The front end piece of a 63 kg servo motor carries the motor on its machine and holds the main bearing and oil seal. Distances run rearward from the mounting face.

- Machine: pilot 200 h7, 5 mm high; four M12 on a 250 circle, at the corners
- Bearing 85 x 130 x 22, front at 32; a ring up to 158 across, with a nose 2.6 long that enters the seat, clamps it from behind, drawn by six M5 screws on a 143 circle with heads at the front, on sealing washers 9 across and 1 thick that keep grease out of the motor
- Seal 95 x 115 x 13, from 13 to 26
- Aluminium casing from 60: bore 190, 15 deep, sealed by an O-ring; four M10 threads evenly on a 220 circle, the first 32° above horizontal on the right, seen from behind
- Winding leads start at 69, inside a radius of 89
- Grease elbow R 1/8 at 13 on the right side, seen from behind, fed at 10 bar; it fills the space ahead of the seal, which is open to the machine's screw, so that no such pressure builds up on the seal
- 200 N m reaction; weight acts at about 150
- Runs at up to 96 °C
- 400 a year

The bearing seat must stay true when hot. Aluminium would open a 130 mm seat by about 0.11 mm more than the bearing grows over 76 K, so I use grey iron, sand cast and then turned from both sides.

The body is 220 mm square and 60 thick, with corners turned to 280, which leaves 8 mm of iron outside the mounting holes. Seal seat, shoulder and bearing seat follow one another in the bore. A 178 mm pocket behind them takes the clamping ring.

The rear spigot is 14 long with 0.05 play. Its plain 7 mm land centres the flange before the O-ring enters. The M10 heads sink 11 mm into the front face, just outside the pilot.

The grease port lies at 13, but the recess ahead of the seal ends at 10. A 4.5 mm passage therefore slants forward by 15° and comes out in the recess wall. The port is drilled 8.4 and tapped Rc 1/8 for the elbow's taper thread. The 8.8 drill of a parallel G 1/8 thread is 0.4 wider and would leave the taper thread too shallow a grip.

The model, in FreeCAD:

```python
"""Front flange."""

import FreeCAD as App
import Part
from FreeCAD import Vector
from math import cos, radians, sin

CLEAR = {3: 3.4, 4: 4.5, 5: 5.5, 6: 6.6, 10: 11.0}
CBORE = {5: 9.5, 6: 11.0, 10: 17.5}
LEAD_IN = 1.0
EDGE = 0.5
FLANGE_W, FLANGE_T, CORNER_D = 220, 60, 280
PILOT_D, PILOT_H = 200, 5
MOUNT_PCD, MOUNT_D = 250, 13.5
RECESS_D, RECESS_Y = 168, 10
TIE_PCD, TIE_ANGLE, TIE_SINK = 220, 32, 11
RETAINER_PCD, RETAINER_SCREWS, RETAINER_SINK = 143, 6, 6.5
SEAL_OD = 115
SEAL_W = 13
SEAL_Y = 13
SEAL_SHOULDER_D, BEARING_SHOULDER_D, BEARING_RELIEF = 108, 121, 3
FLANGE_POCKET_Y = 56
FRONT_REGISTER_D = 190
SPIGOT_ID, SPIGOT_H, SPIGOT_PLAY = 178, 14, 0.05  # an unbroken land of 7 centres the flange before its O-ring enters
O_GROOVE_DEPTH = 1.5
O_GROOVE_W = 3
O_LAND = 3
PORT_Y = 13
PORT_D = 9.73
PORT_DRILL = 8.4  # for a taper thread Rc 1/8
PORT_THREAD = 9
PORT_DEPTH = 11
PASSAGE_D, PASSAGE_ANGLE, PASSAGE_Y = 4.5, 15, 14.5  # slants from the port into the recess, which is open to the machine's screw
FRONT_BEARING, FRONT_BEARING_Y = (85, 130, 22), 32  # 6017, locating


def polar(r, angle):
    return r * cos(radians(angle)), r * sin(radians(angle))


def circle_of(pcd, count, start=0):
    return [polar(pcd / 2, start + k * 360 / count) for k in range(count)]


MOUNT_HOLES = circle_of(MOUNT_PCD, 4, 45)
TIE_HOLES = circle_of(TIE_PCD, 4, TIE_ANGLE)
RETAINER_HOLES = circle_of(RETAINER_PCD, RETAINER_SCREWS)


def turned(outside, inside=None):
    """The solid turned about z between two (radius, z) profiles that run from front to rear; solid if there is no inner one."""
    points = [*outside, *reversed(inside or [(0, outside[0][1]), (0, outside[-1][1])])]
    section = Part.makePolygon([Vector(r, 0, z) for r, z in points + points[:1]])
    return Part.Face(section).revolve(Vector(0, 0, 0), Vector(0, 0, 1), 360)


def counterbore(start, way, hole_d, bore_d, sink, depth):
    """The cylinders of a counterbored hole that runs along way from start."""
    return [Part.makeCylinder(hole_d / 2, depth, start, way), Part.makeCylinder(bore_d / 2, sink, start, way)]


FRONT_SPIGOT_R = (FRONT_REGISTER_D - SPIGOT_PLAY) / 2
FRONT_GROOVE_D = FRONT_REGISTER_D - 2 * O_GROOVE_DEPTH
FLANGE_END = FLANGE_T + SPIGOT_H
FLANGE_PILOT = [(PILOT_D / 2 - LEAD_IN, -PILOT_H), (PILOT_D / 2, -PILOT_H + LEAD_IN), (PILOT_D / 2, 0)]
FLANGE_SPIGOT = [(FRONT_SPIGOT_R, FLANGE_T), (FRONT_SPIGOT_R, FLANGE_END - LEAD_IN), (FRONT_SPIGOT_R - LEAD_IN, FLANGE_END)]
FLANGE_RECESS = [  # recess and seal seat
    (RECESS_D / 2 + EDGE, -PILOT_H), (RECESS_D / 2, -PILOT_H + EDGE), (RECESS_D / 2, RECESS_Y), (SEAL_OD / 2 + EDGE, RECESS_Y),
    (SEAL_OD / 2, RECESS_Y + LEAD_IN), (SEAL_OD / 2, SEAL_Y + SEAL_W), (SEAL_SHOULDER_D / 2, SEAL_Y + SEAL_W)]
FLANGE_SEAT = [  # bearing seat and the pocket for its retainer
    (SEAL_SHOULDER_D / 2, FRONT_BEARING_Y - BEARING_RELIEF), (BEARING_SHOULDER_D / 2, FRONT_BEARING_Y - BEARING_RELIEF),
    (BEARING_SHOULDER_D / 2, FRONT_BEARING_Y), (FRONT_BEARING[1] / 2, FRONT_BEARING_Y), (FRONT_BEARING[1] / 2, FLANGE_POCKET_Y - LEAD_IN),
    (FRONT_BEARING[1] / 2 + LEAD_IN, FLANGE_POCKET_Y), (SPIGOT_ID / 2, FLANGE_POCKET_Y), (SPIGOT_ID / 2, FLANGE_END - LEAD_IN),
    (SPIGOT_ID / 2 + LEAD_IN, FLANGE_END)]
PASSAGE_L = (FLANGE_W - RECESS_D) / 2 / cos(radians(PASSAGE_ANGLE)) + 1


def o_ring_groove(floor_d, z):
    floor, rim = floor_d / 2, floor_d / 2 + O_GROOVE_DEPTH
    return turned([(rim, z), (rim, z + O_GROOVE_W)], [(floor, z), (floor, z + O_GROOVE_W)])


flange = Part.makeBox(FLANGE_W, FLANGE_W, FLANGE_T, Vector(-FLANGE_W / 2, -FLANGE_W / 2, 0))
flange = flange.common(Part.makeCylinder(CORNER_D / 2, FLANGE_T))
flange = flange.fuse(turned(FLANGE_PILOT)).fuse(turned(FLANGE_SPIGOT)).removeSplitter()
flange = flange.cut(o_ring_groove(FRONT_GROOVE_D, FLANGE_T + O_LAND))
flange = flange.cut(turned(FLANGE_RECESS + FLANGE_SEAT))

rear = Vector(0, 0, 1)
holes = [Part.makeCylinder(MOUNT_D / 2, FLANGE_END + PILOT_H, Vector(x, y, -PILOT_H)) for x, y in MOUNT_HOLES]
for x, y in TIE_HOLES:
    holes += counterbore(Vector(x, y, 0), rear, CLEAR[10], CBORE[10], TIE_SINK, FLANGE_END)
for x, y in RETAINER_HOLES:
    holes += counterbore(Vector(x, y, RECESS_Y), rear, CLEAR[5], CBORE[5], RETAINER_SINK, FLANGE_END)
flange = flange.cut(holes)

for tool in counterbore(Vector(FLANGE_W / 2, 0, PORT_Y), Vector(-1, 0, 0), PORT_DRILL, PORT_D, PORT_THREAD, PORT_DEPTH):
    flange = flange.cut(tool)
slant = Vector(-cos(radians(PASSAGE_ANGLE)), 0, -sin(radians(PASSAGE_ANGLE)))
flange = flange.cut(Part.makeCylinder(PASSAGE_D / 2, PASSAGE_L, Vector(FLANGE_W / 2, 0, PASSAGE_Y), slant))

result = flange.removeSplitter()
Part.show(result)
```
